Design what keeps a rack vehicle's rail wheel on its axle. The wheel's hub has a 25 mm bore and is pushed against a shoulder 32 mm across. The axle's end stops 0.5 mm short of the hub's outer face and has an M8 thread, 16 mm deep. Around the hub's face the wheel has a round recess, 40 mm across and 6 mm deep. Nothing may stand out of it, since a rail web passes close by. Scrubbing sideways, the wheel, 120 mm across, may pull outward at its tread with about 2.5 kN. Eight wheels a vehicle make 1,200 a year, used indoors in dust.

One M8 countersunk screw in the axle is enough, if a thick washer spreads its force over the hub. The washer is 38 mm across, 1 mm clear of the recess all round, and 6 mm thick, so it ends level with the wheel's face.

Because the axle stops 0.5 mm short, the washer bears on the hub and not on the axle, and the screw clamps the wheel against its shoulder. The bearing ring runs from 25 to 38 mm, about 640 mm², so 2.5 kN presses with about 4 MPa.

The screw has more to hold than that. The pull acts 60 mm from the axle's middle and tries to tip the wheel over the shoulder's edge, 16 mm from the middle. Without help from the bore, the screw must hold 2.5 × (60 + 16) / 16, about 12 kN. A screw of class 10.9, tightened to 25 N·m, clamps with about 25 / (0.2 × 8) = 15.6 kN. That is 24 MPa on the ring, which C45 bears easily.

Nothing in the washer stops the screw from turning back, and the wheel runs both ways. Dry, it could work loose and free the wheel, so it goes in with medium-strength threadlocker, on threads free of oil, and the vehicle stands until that has cured. A hex key still undoes the screw when a tyre is worn; it goes back with cleaned threads and fresh threadlocker.

The 9 mm hole opens to an 18 mm countersink that takes the whole screw head. The outer rim has a 1 mm chamfer.

It is a plain round part, turned and parted from C45 bar, then zinc plated.

The part in CadQuery (millimetres):

```python
"""End washer."""

import cadquery as cq

END_WASHER = (38, 6)

washer = (
    cq.Workplane("XY")
    .circle(END_WASHER[0] / 2)
    .extrude(END_WASHER[1])
    .faces(">Z")
    .edges()
    .chamfer(1)
    .faces(">Z")
    .workplane(origin=(0, 0, 0))
    .cskHole(9, 18, 90)  # its M8 screw goes in with threadlocker
)

result = washer
```
